The cabin's stale air leaves through an opening in the tail panel, and this part covers it. Visitors see the tail first, so it should look tidy and hide the fan behind it. Fingers must stay out.

Take the centre of the opening, on the panel's outer face, as datum.
- The opening is 270 wide and 160 high, in a 5 mm plastic panel.
- The panel is flat round the opening, but falls away by a few millimetres toward the corners of the part.
- Four 4.2 mm tapping screws come from outside at (±148, ±92). They pass through this part and the panel into the fan's housing.
- The fan moves 170 m³/h through about 9,000 mm².
- Don't stand out more than 20 mm.

Indoor use, 12 a year.

Slanted slats, a frame and a back that follows a curved panel would need a costly mould. At 12 a year I print the part in PA12 powder, standing on its short side so that the flat frame doesn't warp.

The frame is 330 × 220 mm, which covers the screws, and stands 15 mm off the panel. Its back follows the panel's surface, so no gap shows at the corners. A 3 mm chamfer softens the front.

Fourteen slats slope down and outward at 45°, 11.7 mm apart. The clear gap between them is about 6 mm, too narrow for a finger, and from level only a slit of under 2 mm is open. Three upright ribs support the long slats.

The free area is 130 mm of height × 0.71 × 271 mm of width, about 25,000 mm². That is more than twice the fan's own, so the grille hardly throttles it.

The part in CadQuery (millimetres):

```python
"""Grille. Louvres in a frame whose back follows the hatch, which is the cabin's tail panel.

The origin is the cabin's, not the brief's datum: x to the right as seen from behind, y toward the nose, z up. The datum lies at (0, -1014, 873).
"""

import math
from functools import cache
import cadquery as cq

CABIN_H, CROWN_R = 1350, 120
REACH = (1260, 1232, 1166, 1084, 996, 944, 937, 980, 1080, 1178, 1132, 1048, 1020)
BELLY = (600, 480, 490)
ROOF_FULL, TUB_FULL = (2.0, 2.0, 2.1, 2.3, 2.5, 2.55, 3.0, 4.2, 5.0), (2.3, 3.3, 2.8)
ROOF_LEAN, TUB_LEAN = (0.02, 0.04, 0.07, 0.06, 0), (0.03, 0.07, 0.06, 0.23, 0.02)
DRAFT, CREASE_R = 0.06, 25  # both halves lean in from the belt seam; the hatch rounds that crease off
BELT_FRONT = 575
BELT_REAR = 885
STEP_FRONT = -690
STEP_REAR = -825
HATCH_HALF = 405
GRILLE_W, GRILLE_H, GRILLE_Z, GRILLE_FACE = 330, 220, 873, 9 + REACH[-1]
VENT_W, VENT_H, LOUVRES, GRILLE_RIBS, RIB_PITCH = 284, 176, 15, 3, 70
GRILLE_T, GRILLE_SCREWS = 8, [(x, GRILLE_Z + z) for x in (-148, 148) for z in (-92, 92)]
HATCH_FLAT = 1014
GLUE_LINE = 0.12
CLEAR = {3: 3.4, 4: 4.5, 5: 5.5, 6: 6.6, 8: 9, 10: 11, 12: 13.5, 16: 17, 20: 21}


def polar(radius, degrees):
    return radius * math.cos(math.radians(degrees)), radius * math.sin(math.radians(degrees))


@cache
def harmonics(table):
    n = len(table) - 1
    half = lambda k: 0.5 if k in (0, n) else 1
    return [sum(2 / n * half(j) * half(k) * v * math.cos(j * k * math.pi / n) for k, v in enumerate(table)) for j in range(n + 1)]


def around(table, azimuth):
    """The smooth, symmetric curve through a table that runs from nose (0) to tail (180)."""
    angle = math.radians(azimuth)
    return sum(size * math.cos(j * angle) for j, size in enumerate(harmonics(table)))


def ease(u):
    u = min(max(u, 0), 1)
    return u * u * (3 - 2 * u)


@cache
def meridian(azimuth):
    """Reach at the belt; then for roof and tub: shoulder height, pole height, radius of the flat, fullness, lean."""
    rise = BELT_REAR - BELT_FRONT
    return around(REACH, azimuth), {
        1: (BELT_FRONT + rise * ease((azimuth - 85) / 55), CABIN_H, CROWN_R, around(ROOF_FULL, azimuth), around(ROOF_LEAN, azimuth)),
        -1: (BELT_FRONT + rise * ease((azimuth - 115) / 45), 0, around(BELLY, azimuth), around(TUB_FULL, azimuth), around(TUB_LEAN, azimuth))}


def belt(azimuth, soft=10):
    """Height of the widest line, which steps up at the rear corners."""
    y = meridian(abs(azimuth))[0] * math.cos(math.radians(azimuth))
    step = (math.hypot(y - STEP_FRONT, soft) - math.hypot(y - STEP_REAR, soft)) / (STEP_FRONT - STEP_REAR)
    return (BELT_FRONT + BELT_REAR + (BELT_REAR - BELT_FRONT) * step) / 2


def girth(azimuth, z, half=0, crease=0):
    """Distance of the skin from the cabin's upright axis. half: 1 the roof, -1 the tub, each run on past the belt; crease rounds the belt."""
    reach, halves = meridian(abs(azimuth))
    above = z - belt(azimuth, 10 + (z - (BELT_FRONT + BELT_REAR) / 2) ** 4 / 3e8)
    side = half or (1 if above > 0 else -1)
    shoulder, pole, flat, full, lean = halves[side]
    out = max(side * (z - shoulder), 0)
    fall = DRAFT * (half * above if half else math.hypot(above, crease)) + lean * out * out / (out + 80)
    return flat + (reach - flat - fall) * max(1 - (out / abs(pole - shoulder)) ** full, 0) ** (1 / full)


def pierce(origin, way, crease=0):
    """Where a ray from inside the cabin leaves the skin."""
    (x0, y0, z0), (dx, dy, dz), near, far = origin, way.toTuple(), 0, 1600
    for _ in range(26):
        s = (near + far) / 2
        x, y, z = x0 + s * dx, y0 + s * dy, z0 + s * dz
        inside = 0 < z < CABIN_H and math.hypot(x, y) < girth(math.degrees(math.atan2(x, y)), z, 0, crease)
        near, far = (s, far) if inside else (near, s)
    return cq.Vector(origin) + way * near


@cache
def trace(centre, across, first, last, count):
    """The skin in the upright plane through centre and across, between two angles: points and their outward normals."""
    hit = lambda angle: pierce(centre, cq.Vector(across) * polar(1, angle)[0] + cq.Vector(0, 0, polar(1, angle)[1]), CREASE_R)
    angles = [first + (last - first) * k / (count - 1) for k in range(count)]
    return [(hit(a), (hit(a + 0.3) - hit(a - 0.3)).normalized().cross(cq.Vector(across).cross(cq.Vector(0, 0, 1)))) for a in angles]


def hatch_line(x, depth):
    return [p - n * depth for p, n in trace((x, -560, 730), (0, -1, 0), -74, 74, 45)]


def steps(first, last, count):
    return [first + (last - first) * k / (count - 1) for k in range(count)]


def panel(line, stations, depth):
    """A solid lofted through sections: all that lies under one depth."""
    def section(at):
        points = line(at, depth)
        curve = cq.Edge.makeSpline(points, parameters=list(range(len(points))))
        return cq.Wire.assembleEdges([curve, cq.Edge.makeLine(points[-1], points[0])])
    return cq.Workplane(obj=cq.Solid.makeLoft([section(at) for at in stations]))


def hatch_body(depth):
    return panel(hatch_line, steps(-HATCH_HALF - 60, HATCH_HALF + 60, 15), depth)


def flattened_hatch(depth):
    """All that lies depth under the hatch, which is flat behind the grille."""
    ahead = cq.Workplane("XZ", origin=(0, depth - HATCH_FLAT, 0)).rect(1000, 2 * CABIN_H).extrude(-CABIN_H)
    return hatch_body(depth).intersect(ahead)


pitch = VENT_H / LOUVRES

grille = (
    cq.Workplane("XZ", origin=(0, -GRILLE_FACE, GRILLE_Z))
    .rect(GRILLE_W, GRILLE_H)
    .extrude(-40)
    .edges("|Y")
    .fillet(6)
    .faces("<Y")
    .edges()
    .chamfer(3)
    .cut(flattened_hatch(-GLUE_LINE))
)

vent = cq.Workplane("XZ", origin=(0, -GRILLE_FACE, GRILLE_Z)).rect(VENT_W - 4, VENT_H - 4).extrude(-40)

louvre_profiles = (
    cq.Sketch()
    .rarray(1, pitch, 1, LOUVRES - 1)
    .polygon([(-3.5, -5), (3.5, 2), (3.5, 5), (-3.5, -2), (-3.5, -5)])
)
louvres = (
    cq.Workplane("YZ", origin=(0, GRILLE_T / 2 - GRILLE_FACE, GRILLE_Z))
    .placeSketch(louvre_profiles)
    .extrude(VENT_W / 2, both=True)
)

ribs = (
    cq.Workplane("XZ", origin=(0, 2 - GRILLE_FACE, GRILLE_Z))
    .rarray(RIB_PITCH, 1, GRILLE_RIBS, 1)
    .rect(3, VENT_H)
    .extrude(2 - GRILLE_T)
)

screws = (
    cq.Workplane("XZ", origin=(0, -GRILLE_FACE, 0))
    .pushPoints(GRILLE_SCREWS)
    .circle(CLEAR[4] / 2)
    .extrude(-40)
)

result = grille.cut(vent).union(louvres).union(ribs).cut(screws)
```
